- Closes either end of a 400 V switchboard, 560 mm deep and 2100 mm high under its roof sheet. Cable trays hang 2180 mm above the floor.
- Datum: the floor, the middle of the board's depth, and the wall's outer face.
- Floor screws of 8 mm: 220 mm before and behind the middle, 30 mm in from the face.
- Busbar support inside: screws of 4.8 mm on the middle, 235 and 1285 mm up.
- One end adjoins a breaker bay. Its front cover is screwed on 38 mm in from the face, 350 and 1750 mm up. A shelf at 1400 mm brings half of a 62 kg breaker, about 300 N.
- The opposite end carries a door's hinge at the front, and an earth boss with a neck of 24 mm, 190 mm toward the aisle and 200 mm up.
- Indoors, unheated at times.
- 120 a year.

Both ends of the row need a wall, but with different fittings, and 120 a year hardly justify two parts. This one serves both, because it can be turned by half a turn: floor and support holes are symmetrical about the middle of the depth. The cover's screw holes are in one upright flange. The earth boss's hole, 24.5 mm, lies toward the opposite one, so each comes to the aisle at the end that needs it.

At the breaker's end the earth boss's hole is not used, and lies near the back. An open hole of 24.5 mm lets in a finger, for which 12 mm is enough, or a tool or a mouse. So the hole is a knock-out: a slot of 1 mm round a disc, which three bridges of 2 mm hold. At the breaker's end the disc stays in. At the opposite end it is knocked out before the boss is welded in, and the bridges' stubs are filed flush, because the boss's neck has only 0.25 mm of play all round. If this is forgotten, the boss does not go in; a forgotten cover plate would leave the hole open.

The wall is 2 mm galvanised sheet with flanges of 50 mm on all four edges. They stiffen the tall panel and do the joining: the lower one takes the floor screws, the upper one the roof, and the front one the cover or the hinge. The breaker's 300 N is little for such a section.

A laser cuts outline and holes, and a brake folds the flanges, without dedicated tools. The corners are cut out so that the folds do not collide. The zinc protects the sheet without paint.

The flange also has a second pair of screw holes, 12 mm from the face.

The part in CadQuery (millimetres):

```python
"""Board end wall.

x = 0 is the outer face and z = 0 the floor. y = 0 is the upright edge on the earth boss's side, 280 from the middle of the depth;
the cover's screw holes are at y = 560.
"""

import cadquery as cq


def span(size, middle=0):
    return middle - size / 2, middle + size / 2


ANCHOR_CLEAR = 10
TAPPING_PILOT = 3.8
TAPPING_CLEAR = 5.5
BOARD_D = 560
BOARD_H = 2100
BOARD_T = 2
POST_W = 50
BOARD_FEET, BOARD_SCREW_X = span(BOARD_D - 120, BOARD_D / 2), 30
SUPPORT_Z = (220, 1300)
SUPPORT_LAP = 30
SUPPORT_SCREWS = [(BOARD_D / 2, SUPPORT_Z[0] + SUPPORT_LAP / 2), (BOARD_D / 2, SUPPORT_Z[1] - SUPPORT_LAP / 2)]
COVER_INSET = 13
COVER_SCREW_Z = (350, 1750)
BOARD_BOND = (470, 200)
EARTH_BOSS_HOLE = 24.5
KNOCKOUT_SLOT, BRIDGE_W, BRIDGES = 1, 2, 3


def channel(workplane, width, depth, run, t, inside=1):
    """A sheet with a flange bent up on two opposite sides, run evenly to both sides of the workplane."""
    bend = (inside + 1) * t
    return (
        workplane.moveTo(depth, 0)
        .lineTo(bend, 0)
        .tangentArcPoint((0, bend), relative=False)
        .lineTo(0, width - bend)
        .tangentArcPoint((bend, width), relative=False)
        .lineTo(depth, width)
        .lineTo(depth, width - t)
        .lineTo(bend, width - t)
        .tangentArcPoint((t, width - bend), relative=False)
        .lineTo(t, bend)
        .tangentArcPoint((bend, t), relative=False)
        .lineTo(depth, t)
        .close()
        .extrude(run / 2, both=True)
    )


def board_wall():
    # where two flanges meet, the corner is relieved
    relief = 2.5 * BOARD_T
    sides = channel(cq.Workplane("XY", origin=(0, 0, BOARD_H / 2)), BOARD_D, POST_W, BOARD_H - 2 * relief, BOARD_T)
    ends = channel(cq.Workplane("XZ", origin=(0, BOARD_D / 2, 0)), BOARD_H, POST_W, BOARD_D - 2 * relief, BOARD_T)

    anchors = (
        cq.Workplane("XY")
        .pushPoints([(BOARD_SCREW_X, y) for y in BOARD_FEET])
        .circle(ANCHOR_CLEAR / 2)
        .extrude(BOARD_T)
    )
    supports = cq.Workplane("YZ").pushPoints(SUPPORT_SCREWS).circle(TAPPING_CLEAR / 2).extrude(BOARD_T)
    covers = (
        cq.Workplane("XZ", origin=(0, BOARD_D, 0))
        .pushPoints([(x, z) for x in span(2 * COVER_INSET, POST_W / 2) for z in COVER_SCREW_Z])
        .circle(TAPPING_PILOT / 2)
        .extrude(BOARD_T)
    )
    return sides.union(ends).cut(anchors).cut(supports).cut(covers)


# the earth boss's hole is shut by a disc on bridges, which is knocked out only at the end that has the boss
earth_slot = (
    cq.Workplane("YZ")
    .center(BOARD_D - BOARD_BOND[0], BOARD_BOND[1])
    .circle(EARTH_BOSS_HOLE / 2)
    .circle(EARTH_BOSS_HOLE / 2 - KNOCKOUT_SLOT)
    .extrude(BOARD_T)
)
bridges = (
    cq.Workplane("YZ")
    .center(BOARD_D - BOARD_BOND[0], BOARD_BOND[1])
    .polarArray(EARTH_BOSS_HOLE / 2, 0, 360, BRIDGES)
    .rect(4 * KNOCKOUT_SLOT, BRIDGE_W)
    .extrude(BOARD_T)
)

result = board_wall().cut(earth_slot.cut(bridges))
```
